- Forms half the centre of a six-way high-vacuum cross. An identical piece meets it on the plane through the cross's centre, which is the datum.
- Its own arm runs square to that plane. A flange socket of 253.2 mm, 5 mm deep, seats on the arm's end 243 mm from the datum.
- Four side tubes, 254 mm outside and 248 mm bore, lie on the datum plane at 90 degrees. Their ends are 137 mm from the arm's axis. This piece supports half of each rim.
- Load: atmosphere outside, vacuum inside, with collapse at no less than 4 bar. Up to 6.6 kN pushes inward along a side tube.
- Baked at 150 °C. The inside is wiped by hand, so no sharp edges.
- The press has one straight stroke.
- 80 a year.

One straight stroke can form this piece because it ends at the datum plane: the four half collars are open on that side, and the tool withdraws along the arm. I start from annealed 304L tube, 254 x 3 mm, notch one end into four fingers and flare them in a closed die.

By the long-tube formula a 3 mm wall collapses near 7 bar. I expect flaring to thin the collar crowns to about 2.6 mm, still above 4 bar on the same formula, though the junction itself needs a test.

The roots are rounded to 8 mm outside and 11 mm inside, which keeps the nominal wall even and leaves nothing sharp to wipe round. The outside blend ends at 127 + 8 = 135 mm, so 2 mm of straight collar remains before the rim at 137 mm.

The arm's end is cut to a 253 mm spigot, 5.5 mm long. That is 0.5 mm longer than the socket, so the tube seats on its end.

The part in FreeCAD (millimetres):

```python
"""Body half. Half the length of the through tube, its inner end flared into four half collars."""

import FreeCAD as App
import Part
from FreeCAD import Vector

TUBE_D = 254
WALL = 3
BORE_D = TUBE_D - 2 * WALL
PORT_LENGTH = 250  # to an ISO-K face
COLLAR_LENGTH = 137  # to a ring seam
BLEND_R = 8  # root of the collars, outside
SPIGOT_D = TUBE_D - 1  # the six tube ends are cut round to this
SOCKET_DEPTH = 5
SPIGOT_LENGTH = SOCKET_DEPTH + 0.5  # so that the tube seats on its end
ISO_T = 12
ISO_SHOULDER = ISO_T - SOCKET_DEPTH  # face to tube end; leaves a weld lip as thin as the spigot
TUBE_END = PORT_LENGTH - ISO_SHOULDER


def half_cross(diameter, blend, run=TUBE_END, collar=COLLAR_LENGTH):
    """One skin of the body from its middle outward: the run along z, the collars along x and y."""
    collars = Part.makeCylinder(diameter / 2, 2 * collar, Vector(0, 0, -collar))
    along_x = collars.rotated(Vector(0, 0, 0), Vector(0, 1, 0), 90)
    along_y = collars.rotated(Vector(0, 0, 0), Vector(1, 0, 0), 90)
    tube = Part.makeCylinder(diameter / 2, 2 * run, Vector(0, 0, -run))
    cross = along_x.fuse(along_y).fuse(tube)
    cross = cross.makeFillet(blend, [e for e in cross.Edges if isinstance(e.Curve, Part.Ellipse)])
    upper = Part.makeBox(2 * run, 2 * run, 2 * run, Vector(-run, -run, 0))
    return cross.common(upper)


# The wall is drawn even, though flaring thins it to about 2.6 at the crown of each collar
half = half_cross(TUBE_D, BLEND_R, TUBE_END - SPIGOT_LENGTH)
spigot = Part.makeCylinder(SPIGOT_D / 2, SPIGOT_LENGTH, Vector(0, 0, TUBE_END - SPIGOT_LENGTH))
half = half.fuse(spigot)
half = half.cut(half_cross(BORE_D, BLEND_R + WALL))

result = half
Part.show(result)
```
